In a sprinkler nozzle, an M4 × 0.7 screw stands on the axis and has to stay where the gardener set it, even while a knob on the same screw is turned with 0.07 N m. This part holds that screw and lets up to 17 L/min of water rise past it. Heights from the nozzle's lower face: a filter rim supports it from below at 6.3 mm; the housing has a ceiling at 9 mm with a Ø11.8 mm opening, and between 7.4 and 9 mm its wall has 36 teeth, Ø13.8 mm over their tips and Ø14.7 mm at their roots. The screw's Ø8 mm head must stop at 0.7 mm, the knob's stem turns from 7.9 mm upwards, and an arm on it sweeps out to Ø10.2 mm, no lower than 8.6 mm at its tip. The knob also carries one half of a spiral valve, which rises 0.7 mm a turn and must shut on the housing's half at one fixed angle. Assembly is by hand, with no lining up, at 500,000 a year.

Acetal springs back round a thread formed by a fluteless tap, so it grips the screw without backlash or a locking part. Grip grows with length: the nut has 7 mm of thread, for an estimated 0.19 N m, well above the knob's 0.07. Its lower face is the stop for the screw's head.

Four webs, 2 mm thick, carry the nut in a ring and leave about 50 mm² for the water. Their tops slope from 7.6 mm at the nut to 8.6 mm at the ring, which keeps them about 0.3 mm under the sweeping arm.

The ring is 2.7 mm high and has 36 splines that fit the housing's teeth in any of 36 places, with 0.08 mm of play. Filter rim and ceiling trap it, so it needs no fastening. The nut is tapped only once the ring is in the housing, in one pass with the knob's stem and with the spiral valve clamped shut. Tapped beforehand, its thread could hold the knob up to 0.35 mm too high or too low. The gate sits on a flat 0.6 mm deep.

The part in CadQuery (millimetres):

```python
"""Nozzle insert. Origin on the axis, level with the nozzle's lower face. Water rises between the webs; the nut in the middle holds the screw."""

import math

import cadquery as cq

LEAN = 0.1  # draft of the short faces, over their height
GATE_SINK = 0.6  # a flat keeps the gate's vestige clear of the housing
SCREW_D = 4
SPIGOT_H = 5.5
TOOTH_DEPTH = 0.45
INSERT_R = 7.25
INSERT_BORE_R = 5.9
INSERT_TOP = 9
SPLINES = 36
NUT_R, NUT_Z, NUT_TOP, WEBS, WEB_T, WEB_Z, WEB_TOP = 3.3, 0.7, 7.7, 4, 2, 5, 8.6  # the webs stay clear of the knob's arm
FILTER_RIM_T = 0.8
FILTER_TOP = SPIGOT_H + FILTER_RIM_T


def serrated(radius, count):
    """The outline of the ring's flat-topped splines."""
    corners = [(radius, -0.2), (radius, 0.2), (radius - TOOTH_DEPTH, 0.42), (radius - TOOTH_DEPTH, 0.58)]
    polar = [(r, (k + part) * 2 * math.pi / count) for k in range(count) for r, part in corners]
    return [(r * math.cos(a), r * math.sin(a)) for r, a in polar]


def gate_flat(rim_r, z, height):
    """What a gate's flat takes off the +x side of a rim that stands on height z."""
    return cq.Workplane("XY", origin=(rim_r, 0, z)).rect(2 * GATE_SINK, 2 * rim_r).extrude(height)


inner_r, outer_r = NUT_R - 0.3, INSERT_BORE_R + 0.2
web = (
    cq.Workplane("XZ")
    .polyline([(inner_r, WEB_Z), (INSERT_BORE_R - 0.2, FILTER_TOP), (outer_r, FILTER_TOP), (outer_r, WEB_TOP), (inner_r, NUT_TOP - LEAN)])
    .close()
    .extrude(WEB_T / 2, both=True)
)
nut = (
    cq.Workplane("XZ")
    .polyline([(SCREW_D / 2, NUT_Z), (NUT_R, NUT_Z), (NUT_R + LEAN, FILTER_TOP), (NUT_R, NUT_TOP), (SCREW_D / 2, NUT_TOP)])
    .close()
    .revolve(360, (0, 0, 0), (0, 1, 0))
)
insert = (
    cq.Workplane("XY", origin=(0, 0, FILTER_TOP))
    .circle(INSERT_BORE_R)
    .polyline(serrated(INSERT_R, SPLINES))
    .close()
    .extrude(INSERT_TOP - FILTER_TOP)
)
for k in range(WEBS):
    insert = insert.union(web.rotate((0, 0, 0), (0, 0, 1), k * 360 / WEBS))
insert = insert.union(nut).cut(gate_flat(INSERT_R, FILTER_TOP, INSERT_TOP - FILTER_TOP))

result = insert
```
